- Holds an emergency stop button upright on the front of a hip belt, where a hand finds it without looking.
- Datum: the button's axis and the face that its switch is mounted on.
- Switch: needs a hole of 16.2 mm, reaches 19.5 below the face, and is held by a ring nut 19 across and 4 thick from below. A cable leaves downward.
- Button: 30 mm across, top 21 above the face, pressed downward by 3.5.
- Belt: cloth, curved to a radius of 96 mm about an upright axis; its surface is 19 mm from the button's axis.
- A blow of 100 N on the button. The wearer's own body, bending forward, must not press it.
- Rain; the cable end will be plugged.
- 1,000 a year.

The case does three jobs: it carries the switch, grips the belt and guards the button. One moulding in yellow PC-ABS does all three, and the colour marks the stop.

- **Panel:** 2 thick with the 16.2 hole.
- **Cup:** 23.6 inside at the panel, which leaves 2.3 round the ring nut, and 28 deep from the mounting face, so 8.5 remains under the switch for cable and plug.
- **Apron:** 1.7 thick at the panel and 1.2 at its lower edge, curved to the belt's 96 mm and about 40 wide. It is sewn to the belt by hand, through six holes of 1.5 down each side, because a needle driven through this much stiff PC-ABS cracks it or breaks. The holes are 4 apart and 17 from the middle, where the cup leaves room for the thread. They lie across the mould's draw, so they are drilled in a jig.
- **Rib:** it joins cup and apron over 22 mm of height. A blow of 100 N at 19 mm gives 1.9 N m; on the rib alone that is about 20 MPa, well under the plastic's strength.
- **Guard:** a part ring on the belt side only, 23 high, so it tops the button by 2. A full ring would keep the hand off.

The mould parts under the panel, and every wall drafts away from it.

The part in FreeCAD (millimetres):

```python
"""Stop case. A cup for the switch, an apron that is sewn to the belt, and a guard that stands higher than the mushroom."""

from math import radians, tan

import FreeCAD as App
import Part
from FreeCAD import Vector

BELT_T = 1
SIDE_R = 95
CASE_OUT = 19
CASE_R = 13.5
CASE_L = 28
CASE_WALL = 1.7
PANEL_T = 2
MUSHROOM_D = 30
MUSHROOM_RISE = 21
SWITCH_D = 16
STITCH_D = 1.5
STITCH_Y = 17  # from the middle, clear of the cup
STITCH_PITCH = 4
STITCHES = 6  # down each side

ORIGIN, AXIS_X, AXIS_Z = Vector(0, 0, 0), Vector(1, 0, 0), Vector(0, 0, 1)


def lathe(*points):
    """A half section through (radius, z) points, to be turned about Z."""
    corners = [Vector(r, 0, z) for r, z in points]
    return Part.Face(Part.makePolygon(corners + corners[:1]))


def bar(x0, x1, *points):
    """A bar along X, with its section through (y, z) points."""
    corners = [Vector(x0, y, z) for y, z in points]
    return Part.Face(Part.makePolygon(corners + corners[:1])).extrude(Vector(x1 - x0, 0, 0))


belt, guard, high = SIDE_R + BELT_T, MUSHROOM_D / 2 + 2, MUSHROOM_RISE + 2
hip, lean = Vector(-belt - CASE_OUT, 0, 0), (CASE_L - PANEL_T) * tan(radians(0.6))

section = lathe((belt, -PANEL_T), (belt + lean, -CASE_L), (belt + CASE_WALL - lean, -CASE_L), (belt + CASE_WALL, -PANEL_T))
apron = section.rotated(ORIGIN, AXIS_Z, -20).revolve(ORIGIN, AXIS_Z, 40)
apron = apron.common(bar(0, 2 * belt, (-22, -PANEL_T), (-20, -CASE_L), (20, -CASE_L), (22, -PANEL_T)))
# stitch holes, drilled after moulding
holes = []
for y in (-STITCH_Y, STITCH_Y):
    for i in range(STITCHES):
        z = -(PANEL_T + CASE_L) / 2 + (i - (STITCHES - 1) / 2) * STITCH_PITCH
        holes.append(Part.makeCylinder(STITCH_D / 2, 2 * belt, Vector(0, y, z), AXIS_X))
apron = apron.cut(holes).translated(hip)

collar = lathe((guard, 0), (guard + CASE_WALL, 0), (guard + CASE_WALL - lean, high), (guard + lean, high)).revolve(ORIGIN, AXIS_Z, 360)
# only the side towards the belt stays, up to a leaning plane
collar = collar.common(Part.makeCylinder(60, 60, Vector(-7, 0, 0), Vector(-1, 0, -0.2)))

width = 2 * CASE_OUT - 14
plate = Part.makeBox(width, 45, PANEL_T, Vector(-CASE_OUT - width / 2, -22.5, -PANEL_T))
plate = plate.makeFillet(5, [e for e in plate.Edges if e.BoundBox.ZLength > PANEL_T / 2])
panel = Part.makeCylinder(guard + CASE_WALL, PANEL_T, Vector(0, 0, -PANEL_T)).fuse(plate).removeSplitter()
panel = panel.cut([
    Part.makeCylinder(belt, PANEL_T + 2, hip + Vector(0, 0, -PANEL_T - 1)),
    Part.makeCylinder(SWITCH_D / 2 + 0.1, PANEL_T + 2, Vector(0, 0, -PANEL_T - 1)),
])

cup = lathe((CASE_R, -PANEL_T), (CASE_R - CASE_WALL, -PANEL_T), (CASE_R - CASE_WALL + lean, -CASE_L), (CASE_R - lean, -CASE_L)).revolve(ORIGIN, AXIS_Z, 360)

# rib from cup to apron, its ends buried in their walls
rib_x = -(CASE_OUT + CASE_R - CASE_WALL) / 2
rib_l = CASE_OUT - CASE_R + 0.4
less = (CASE_L - 4 - PANEL_T) * tan(radians(0.6))
rib = bar(rib_x - rib_l / 2, rib_x + rib_l / 2, (-0.7, -PANEL_T), (-0.7 + less, 4 - CASE_L), (0.7 - less, 4 - CASE_L), (0.7, -PANEL_T))

case = panel.multiFuse([cup, rib, apron, collar]).removeSplitter()

result = case
Part.show(result)
```
